- Stiffens the middle of a cart's tailgate, which also serves as a level shelf when open.
- The gate is a 1 mm steel sheet on a frame of 30 mm tube. Datum: the sheet's middle. The top and bottom rails lie behind the sheet, their inner edges 479 mm apart.
- Behind the sheet, a 20 mm leg hangs down the gate's centreline, so that side is taken.
- Bags are slid over the sheet's open side, and should meet as low a ridge as possible.
- Load: 50 kg on the open shelf, at worst all in the middle.
- Rain and wet cement; the ends can be closed with welded caps.
- One per cart, 50 a year.

With the leg behind the sheet, the stiffener has to go on the load side, where height is a nuisance. A flat rectangular tube, 30 mm wide and 15 mm high, is a fair compromise.

I take the worst case, with the sheet giving no help: 490 N in the middle of 479 mm makes 59 N·m. With a 1.5 mm wall and its rounded corners the section has 567 mm³, so the stress is 104 MPa, and S235 is enough.

The length is 500 mm. Each end then lies 10.5 mm over a rail, so the load passes through the sheet into the frame and does not hang on the thin sheet alone.

The tube's 3 mm corner radii let bags slide over it from the side, but a bag slid in from the shelf's free edge would run against a square end 15 mm high. So both ends are sawn at 45 degrees: the face on the sheet stays 500 mm long, and the upper face is 470 mm. The slants reach only 4.5 mm past the rails' edges into the span, where the bending is 245 N times 4.5 mm, or 1.1 N·m.

The welded caps lie on the slants. I ask their designer to make them 21 mm long instead of 15, so that they close the tube. Being 2 mm thick, they stand 1.4 mm above the tube at their upper edges, which are ground smooth after welding. The rib is welded to the sheet and coated with the gate.

The model, in CadQuery:

```python
"""Gate rib.

z runs up along the rib from the level of its lower tip, 250 mm below the sheet's middle with the gate shut. The face at y = 7.5 lies on the sheet.
"""

import cadquery as cq

TUBE = 30
TUBE_R = 3
BOX_WALL = 1.5
RIB_DEPTH, RIB_L = 15, 500


def tube(wall, w, h, length):
    outer = cq.Workplane("XY").rect(w, h).extrude(length).edges("|Z").fillet(TUBE_R)
    inner = (
        cq.Workplane("XY")
        .rect(w - 2 * wall, h - 2 * wall)
        .extrude(length)
        .edges("|Z")
        .fillet(TUBE_R - wall)
    )
    return outer.cut(inner)


length = RIB_L

bar = tube(BOX_WALL, TUBE, RIB_DEPTH, length + 2 * TUBE).translate((0, 0, -TUBE))

# sawn at 45 degrees, so that a bag slid along the rib rides up onto it
sawn = (
    cq.Workplane("YZ")
    .polyline(
        [
            (RIB_DEPTH, -RIB_DEPTH / 2),
            (RIB_DEPTH, length + RIB_DEPTH / 2),
            (-RIB_DEPTH, length - 1.5 * RIB_DEPTH),
            (-RIB_DEPTH, 1.5 * RIB_DEPTH),
        ]
    )
    .close()
    .extrude(TUBE, both=True)
)

result = bar.intersect(sawn)
```
